Closes one end of an extruded vacuum chamber, carries the ejector inside it, and takes air in and exhaust out. Datum: centre of the extrusion's underside.

- Extrusion end: 130 x 52 mm, top 121 mm wide. Opening 108 mm wide from 10.5 to 39 mm up, then 75.2 mm wide to 49 mm.
- M5 threads at ±59 mm, 9 and 39.5 mm up.
- Gasket 2 mm thick, to be clamped at 1.6 mm.
- Ejector housing: oval pocket 91.5 x 18 mm centred 25 mm up, to be located within 0.05 mm; the housing's top is 38 mm up. An O-ring in its face, 1 to 3 mm outside the pocket, seals on the cap and keeps the exhaust out of the chamber. Four M4 x 70 screws through 60 mm of housing, at ±49 mm, 9 mm above and below the pocket's centre.
- Feed tube: 11.9 mm, on the pocket's centre.
- Top: G1/8 air inlet at 0.6 MPa and two G1/8 chamber ports.
- Exhaust: 1,400 l/min.
- A foam pad passes 0.5 mm below; the cap must slide on over it.
- 300 a year.

With 300 caps a year and ports on three faces, milling from 6061-T6 plate suits better than a casting die. The ports set the thickness: 17 mm holds a 15 mm spot face round each chamber port. The inlet's fitting seals on the flat top.

Two stops, 1.6 mm high outside the gasket, meet the extrusion and fix the squeeze. Their lower edges are ramped to ride over the pad. A 3 mm spigot with 0.3 mm play enters the opening and backs the gasket against the vacuum.

On the spigot, a 2 mm oval boss, 0.05 mm smaller than the pocket, centres the ejector and stops it turning. A 12 mm socket in the boss takes the tube and meets the inlet through drilled airways. The M4 threads are 11.5 mm deep for 10 mm of screw.

Two exhaust slots, 33 x 10 mm, give 617 mm², so the air leaves at about 38 m/s. Holes of 3 mm, 40.5 mm up, join the outer ports to the chamber just above the housing.

The part in CadQuery (millimetres):

```python
"""Supply cap. From the datum, x runs across and y up; z runs outward from the face that clamps the gasket, 1.6 mm off the extrusion's end."""

import math
import cadquery as cq

DRILL_POINT = 118
LEAD_IN, MOUTH = 0.5, 0.3  # chamfers on bores and spigots, and on the mouths of drilled and tapped holes
FACE_W = 130
BODY_H = 52
SHOULDER_Y, TOP_W, TOP_R = 33, 121, 2  # the sides curve in from the shoulder to the top
EDGE_R = 0.5
WALL, SIDE_WALL = 3, 11  # the side walls hold the slots and screw channels
SLOT_DEPTH = 10.7
SLOT_WALL = 2.3
RIB_Y = 10.5
CAP_T, CAP_PROUD, CAP_BEVEL = 17, 0.2, 0.4
SCREW_HOLE = 5.5
SCREW_SPAN, SCREW_YS = 118, (9, 39.5)
RECESS_W, RECESS_DEPTH = 11, 5.5
SPIGOT_H, SPIGOT_PLAY, SPIGOT_R = 3, 0.3, 3  # pilots the cap in the extrusion
CREST_W, CREST_R = 66, 5.5  # the spigot's crest backs the gasket's top run
GASKET_SET = 1.6
STOP_SPAN = 114.4  # the screws draw two stops of the cap hard on the extrusion, which sets the gasket's squeeze
STOP_RAMP = 1
PORT_D = 9.728
PORT_CORE = 8.8
PORT_TAP = 11.5
PORT_DEPTH = 14
PORT_SPAN, SPOT_D, SPOT_DEPTH = 64, 15, 1.5  # ISO 1179-1 spot faces; the inlet's fitting seals on the cap's flat top
SENSE_D, SENSE_SPAN, SENSE_Y = 3, 60, 40.5  # joins each outer port to the chamber
PILOT_H, PILOT_PLAY = 2, 0.05  # an oval boss in the ejector housing's pocket centres and clocks the housing
EXHAUST_L, EXHAUST_SPAN = 33, 53  # two slots, each SPLITTER_T high
EJECTOR_Y = 25
SILENCER_W = 91.5
SILENCER_H = 18
SPLITTER_T = 10
AIR_SOCKET_D = 12
CAP_SOCKET_DEPTH = 7
AIRWAY_D = 6
CROSSWAY_D = SCREW_HOLE
BOLT_D = 4
BOLT_CORE = 3.3
BOLT_SPAN, BOLT_TAP, BOLT_DRILL = (98, 18), 11.5, 14
SCREWS = [(side * SCREW_SPAN / 2, y) for side in (-1, 1) for y in SCREW_YS]
BOLTS = [(i * BOLT_SPAN[0] / 2, j * BOLT_SPAN[1] / 2) for i in (-1, 1) for j in (-1, 1)]
PORT_XS, SENSE_XS, EXHAUST_XS = ((-span / 2, span / 2) for span in (PORT_SPAN, SENSE_SPAN, EXHAUST_SPAN))
HOLLOW_W = FACE_W - 2 * SIDE_WALL
STEP_Y = BODY_H - SLOT_DEPTH - SLOT_WALL
SPIGOT_W, SPIGOT_Y, SPIGOT_STEP_Y, CREST_Y = HOLLOW_W - 2 * SPIGOT_PLAY, RIB_Y + SPIGOT_PLAY, STEP_Y - SPIGOT_PLAY, BODY_H - WALL - SPIGOT_PLAY
CAP_H = BODY_H + CAP_PROUD
AIRWAY_DEPTH = CAP_H - EJECTOR_Y + AIRWAY_D / 2 + 1
POINT = 0.5 / math.tan(math.radians(DRILL_POINT / 2))  # a drill's point, per mm of diameter


def drilled(d, depth, thread=0, thread_depth=0, mouth=0):
    """A hole down from z = 0, with the drill's point, its thread and its countersunk mouth."""
    hole = (
        cq.Workplane("XZ")
        .polyline([(0, 0), (0, -depth - POINT * d), (d / 2, -depth), (d / 2, 0)])
        .close()
        .revolve(360, (0, 0), (0, 1))
    )
    if thread:
        hole = hole.union(cq.Workplane("XY").circle(thread / 2).extrude(-thread_depth))
    if mouth:
        r = max(d, thread) / 2
        hole = hole.union(cq.Workplane(obj=cq.Solid.makeCone(r, r + mouth, mouth, cq.Vector(0, 0, -mouth))))
    return hole.val()


def ramp(y, z, size):
    """The wedge that a lead-in takes off a lower, leading edge, which runs across at y, z."""
    return (
        cq.Workplane("YZ")
        .polyline([(y - size, z), (y + size, z), (y - size, z + 2 * size)])
        .close()
        .extrude(FACE_W, both=True)
    )


def outline(height, proud=0):
    """The outside of extrusion and caps."""
    side, top = FACE_W / 2 + proud, (TOP_W / 2 + proud, BODY_H + proud)
    return (
        cq.Workplane("XY")
        .moveTo(0, 0)
        .lineTo(side, 0)
        .lineTo(side, SHOULDER_Y)
        .tangentArcPoint(top, relative=False)
        .lineTo(0, top[1])
        .mirrorY()
        .extrude(height)
        .edges("|Z").edges(">Y").filter(lambda e: abs(e.Center().x) > 1)
        .fillet(TOP_R)
        .edges("|Z").edges("<Y").filter(lambda e: abs(e.Center().x) > 1)
        .fillet(EDGE_R)
    )


def make_spigot():
    base = cq.Workplane("XY", origin=(0, SPIGOT_Y, -SPIGOT_H))
    crest = (
        base.box(CREST_W, CREST_Y - SPIGOT_Y, SPIGOT_H, centered=(True, False, False))
        .edges("|Z and >Y")
        .fillet(SPIGOT_R)
    )
    roots = cq.selectors.BoxSelector(
        (-CREST_W / 2 - 1, SPIGOT_STEP_Y - 1, -SPIGOT_H), (CREST_W / 2 + 1, SPIGOT_STEP_Y + 1, 0)
    )
    return (
        cq.Workplane("XY", origin=(0, SPIGOT_Y, -SPIGOT_H))
        .box(SPIGOT_W, SPIGOT_STEP_Y - SPIGOT_Y, SPIGOT_H, centered=(True, False, False))
        .edges("|Z")
        .fillet(SPIGOT_R)
        .union(crest)
        .edges("|Z")
        .edges(roots)
        .fillet(CREST_R)
        .faces("<Z")
        .edges()
        .chamfer(LEAD_IN)
    )


def make_pilot():
    return (
        cq.Workplane("XY", origin=(0, EJECTOR_Y, 0))
        .slot2D(SILENCER_W - PILOT_PLAY, SILENCER_H - PILOT_PLAY)
        .extrude(-SPIGOT_H - PILOT_H)
        .faces("<Z")
        .edges()
        .chamfer(LEAD_IN)
    )


def make_end_cap():
    # the stops
    stops = outline(-GASKET_SET, CAP_PROUD).cut(cq.Workplane("XY").box(STOP_SPAN, 3 * CAP_H, 3 * GASKET_SET))
    # the screws' recesses are open to the sides
    recesses = (
        cq.Workplane("XY", origin=(0, 0, CAP_T))
        .pushPoints([(x + math.copysign(RECESS_W / 2, x), y) for x, y in SCREWS])
        .slot2D(2 * RECESS_W, RECESS_W)
        .extrude(-RECESS_DEPTH)
    )
    stop_face = cq.Plane((0, 0, -GASKET_SET), (1, 0, 0), (0, 0, -1))
    return (
        outline(CAP_T, CAP_PROUD)
        .faces(">Z")
        .edges()
        .chamfer(CAP_BEVEL)
        .union(make_spigot())
        .union(stops)
        .cut(ramp(0, -GASKET_SET, STOP_RAMP))
        .cut(recesses)
        .copyWorkplane(cq.Workplane(stop_face))
        .pushPoints([(x, -y) for x, y in SCREWS])
        .cskHole(SCREW_HOLE, SCREW_HOLE + 2 * MOUTH, 90, depth=CAP_T)
    )


seat = cq.Plane((0, EJECTOR_Y, -SPIGOT_H), (1, 0, 0), (0, 0, -1))
top = cq.Plane((0, CAP_H, CAP_T / 2), (1, 0, 0), (0, 1, 0))
cap = make_end_cap().union(make_pilot())
# air inlet
cap = (
    cap.copyWorkplane(cq.Workplane(top))
    .pushPoints([(0, 0)])
    .cutEach(lambda loc: drilled(PORT_CORE, PORT_DEPTH, PORT_D, PORT_TAP, MOUTH).moved(loc), True)
    .pushPoints([(0, 0)])
    .cutEach(lambda loc: drilled(AIRWAY_D, AIRWAY_DEPTH).moved(loc), True)
)
# chamber ports
cap = (
    cap.copyWorkplane(cq.Workplane(top))
    .pushPoints([(x, 0) for x in PORT_XS])
    .cutEach(lambda loc: drilled(PORT_CORE, PORT_DEPTH, PORT_D, PORT_TAP).moved(loc), True)
    .pushPoints([(x, 0) for x in PORT_XS])
    .circle(SPOT_D / 2)
    .cutBlind(-SPOT_DEPTH)
)
cap = (
    cap.copyWorkplane(cq.Workplane(seat))
    .pushPoints([(x, EJECTOR_Y - SENSE_Y) for x in SENSE_XS])
    .cutEach(lambda loc: drilled(SENSE_D, SPIGOT_H + CAP_T / 2).moved(loc), True)
)
# the feed tube's socket
cap = (
    cap.copyWorkplane(cq.Workplane(seat).workplane(offset=PILOT_H))
    .pushPoints([(0, 0)])
    .cskHole(AIR_SOCKET_D, AIR_SOCKET_D + 2 * LEAD_IN, 90, depth=CAP_SOCKET_DEPTH)
    .pushPoints([(0, 0)])
    .cutEach(lambda loc: drilled(CROSSWAY_D, PILOT_H + SPIGOT_H + CAP_T / 2).moved(loc), True)
)
cap = (
    cap.copyWorkplane(cq.Workplane(seat))
    .pushPoints(BOLTS)
    .cutEach(lambda loc: drilled(BOLT_CORE, BOLT_DRILL, BOLT_D, BOLT_TAP, MOUTH).moved(loc), True)
)
# exhaust
cap = cap.cut(
    cq.Workplane("XY", origin=(0, 0, CAP_T))
    .pushPoints([(x, EJECTOR_Y) for x in EXHAUST_XS])
    .slot2D(EXHAUST_L, SPLITTER_T)
    .extrude(-CAP_T - SPIGOT_H - PILOT_H)
)
rims = [edge for wire in cap.faces(">Z").val().innerWires() for edge in wire.Edges()]
cap = cap.newObject(rims).chamfer(LEAD_IN)

result = cap
```
